- Backbone inside the hull of an 8 kg quadcopter. 300 a year.
- Datum: aircraft centre, y toward the tail; z = 0 is the plane on which the arms sit.
- Four arms, each on two M5 from above, entering 6 mm: (±45.6, -112.9) with (±28.7, -102.3); (±33.4, 92.5) with (±17.2, 80.8).
- Two leg sockets below, M5 passing down: (±68, 0), (±68, 10), (±80, 5).
- Belly posts, M4: (±21, -43), (±21, 57). Camera mount, M3: (±17, -125), (±17, -82).
- Boards, M3: (±14, -63), (±29, 11), (±29, 57).
- Hull screws, 2.9 mm, passing: (±54, -36), (±54, 60), (±20, 118).
- Room: x ±65, widening to ±95 between y -14 and 24; y -136 to 128; 13 mm downward.
- Loads: 90 N upward at one motor, (345, -300); 2.5 kN pull on each inboard leg screw.

Everything meets the frame on two parallel faces, so a flat plate 8 mm thick does the job. It is cut by water jet from 7075-T6, which the landing load, worked out below, calls for. The screw holes are then drilled and tapped in a jig, which places all of them from one datum.

Eight millimetres takes the 6 mm that the arm screws enter, with 2 mm to spare. Threads for arms, posts, camera mount and boards are cut in the plate itself, so there are no loose nuts inside the hull.

Six windows take out weight between the screw groups. Beside the two widest, a rib 16 mm wide remains on each side. Lifting by one motor bends that section with 90 N x 278 mm, and 25,000 / (2 x 16 x 8² / 6) gives 73 MPa. The motor's 345 mm offset twists the plate and adds about 22 MPa, which makes a fifth of the alloy's yield.

At the legs the plate widens into ears 36 mm long that reach x = ±86, so that all three screws of each socket have metal round them.

The landing load sets the alloy. The socket levers about the ear's edge, 18 mm outside its inboard screws, so their 2 x 2.5 kN bend the ear with 90 Nm. Between and beside the two holes 36 - 2 x 5.3 = 25.4 mm of metal is left, and 90,000 / (25.4 x 8² / 6) gives 332 MPa, a fifth over the 276 MPa at which 6061-T6 yields. The rib between the two widest windows carries the same 90 Nm inward. Beside a board screw 27 - 3 = 24 mm of it is left, which makes up to 352 MPa. So the plate is 7075-T6, which yields at about 500 MPa and weighs 20 g more. It is cut by water jet, as a laser leaves fine cracks in that alloy's edges.

The part in build123d (millimetres):

```python
"""Frame."""

import math
from build123d import *

HULL_SCREWS = [(s * x, y) for x, y in ((54, -36), (54, 60), (20, 118)) for s in (1, -1)]
CLEAR_D = 3.4
FRAME_TOP, FRAME_T = -7, 8  # 7075-T6: a landing would bend 6061-T6 beyond its yield
FRAME_PLAN = [(38, -133, 8), (62, -111, 8), (62, -13, 6), (86, -13, 8), (86, 23, 8), (62, 23, 6), (62, 72, 8), (27, 124, 6)]
FRAME_WINDOWS = [(0, -22, 92, 26), (0, 34, 92, 32), (37, -68, 24, 36), (-37, -68, 24, 36), (0, -98, 22, 40), (0, 106, 24, 22)]  # x, y, width, length
CARRIER_SCREWS = [(14, -63), (-14, -63)]
FLIGHT_Y = 34
FLIGHT_HOLES = [(x, y) for x in (29, -29) for y in (23, -23)]
FRONT_X, REAR_X, MOTOR_Y, FRONT_SWEEP, REAR_SWEEP = 345, 319, 300, 32, 36
MOTOR_PLACES = [(FRONT_X, -MOTOR_Y, -FRONT_SWEEP), (REAR_X, MOTOR_Y, REAR_SWEEP), (-REAR_X, MOTOR_Y, 180 - REAR_SWEEP), (-FRONT_X, -MOTOR_Y, 180 + FRONT_SWEEP)]
ARM_L = 273
FORK_SCREWS = (-80, -100)
LEG_X = 66
LEG_Y = 5
LEG_SPLAY = 25
LEG_HOLES = [(-5, 5), (-5, -5), (7, 0)]  # M5; the inboard pair takes the pull of a landing
MOUNT_SCREWS = [(s * 17, y) for y in (-125, -82) for s in (1, -1)]
BELLY_LEG_X = 21
BELLY_LEG_YS = (-43, 57)
ARMS = [Pos(x, y) * Rot(0, 0, heading) * Pos(-ARM_L, 0) for x, y, heading in MOTOR_PLACES]
LEGS = [Pos(0, LEG_Y) * Rot(0, 0, turn) * Pos(LEG_X, 0) * Rot(0, -LEG_SPLAY, 0) for turn in (0, 180)]
LEG_TOP = (FRAME_T - FRAME_TOP) / math.cos(math.radians(LEG_SPLAY))
LEG_SEAT = Pos(0, 0, -LEG_TOP) * Rot(0, LEG_SPLAY, 0)
LEG_SCREWS = [tuple((leg * LEG_SEAT * Pos(x, y)).position)[:2] for leg in LEGS for x, y in LEG_HOLES]
FORK_HOLES = [tuple((arm * Pos(x, 0)).position)[:2] for arm in ARMS for x in FORK_SCREWS]
BELLY_LEGS = [(s * BELLY_LEG_X, y) for y in BELLY_LEG_YS for s in (1, -1)]


def rounded(corners, inset=0.0):
    """A face through anticlockwise corners (x, y, radius), moved in by inset."""
    marks = []
    for before, (x, y, r), after in zip(corners[-1:] + corners[:-1], corners, corners[1:] + corners[:1]):
        here = Vector(x, y)
        a, b = (here - Vector(*before[:2])).normalized(), (Vector(*after[:2]) - here).normalized()
        turn = math.atan2(a.cross(b).Z, a.dot(b))
        here += Vector(-a.Y - b.Y, a.X + b.X).normalized() * (inset / math.cos(turn / 2))
        r = r and max(r - inset * math.copysign(1, turn), 0.5)
        run = r * math.tan(abs(turn) / 2)
        marks.append((here - a * run, here + (b - a).normalized() * (r / math.cos(turn / 2) - r), here + b * run))
    edges = []
    for arc, following in zip(marks, marks[1:] + marks[:1]):
        if (arc[0] - arc[2]).length > 1e-6:
            edges.append(Edge.make_three_point_arc(*arc))
        edges.append(Edge.make_line(arc[2], following[0]))
    return Face(Wire(edges))


def plan(half, inset=0.0, z=0.0):
    """A face that is symmetric about x = 0, at height z."""
    return Pos(0, 0, z) * rounded([*half, *[(-x, y, r) for x, y, r in reversed(half)]], inset)


def oblong(w, h, r=0.0, x=0.0, y=0.0):
    return rounded([(x + i * w / 2, y + j * h / 2, r) for i, j in ((1, -1), (1, 1), (-1, 1), (-1, -1))])


FRAME_TAPS = {5: FORK_HOLES, 4: BELLY_LEGS, 3: MOUNT_SCREWS + CARRIER_SCREWS + [(x, FLIGHT_Y + y) for x, y in FLIGHT_HOLES]}
FRAME_HOLES = {CLEAR_D: HULL_SCREWS, 5.3: LEG_SCREWS}


def frame_windows():
    return [oblong(w, h, 6, x, y) for x, y, w, h in FRAME_WINDOWS]


with BuildPart() as frame:
    extrude(plan(FRAME_PLAN), -FRAME_T)
    extrude(frame_windows(), -FRAME_T, mode=Mode.SUBTRACT)
    for d, points in (FRAME_TAPS | FRAME_HOLES).items():
        with Locations(points):
            Hole(d / 2)

result = frame.part
```
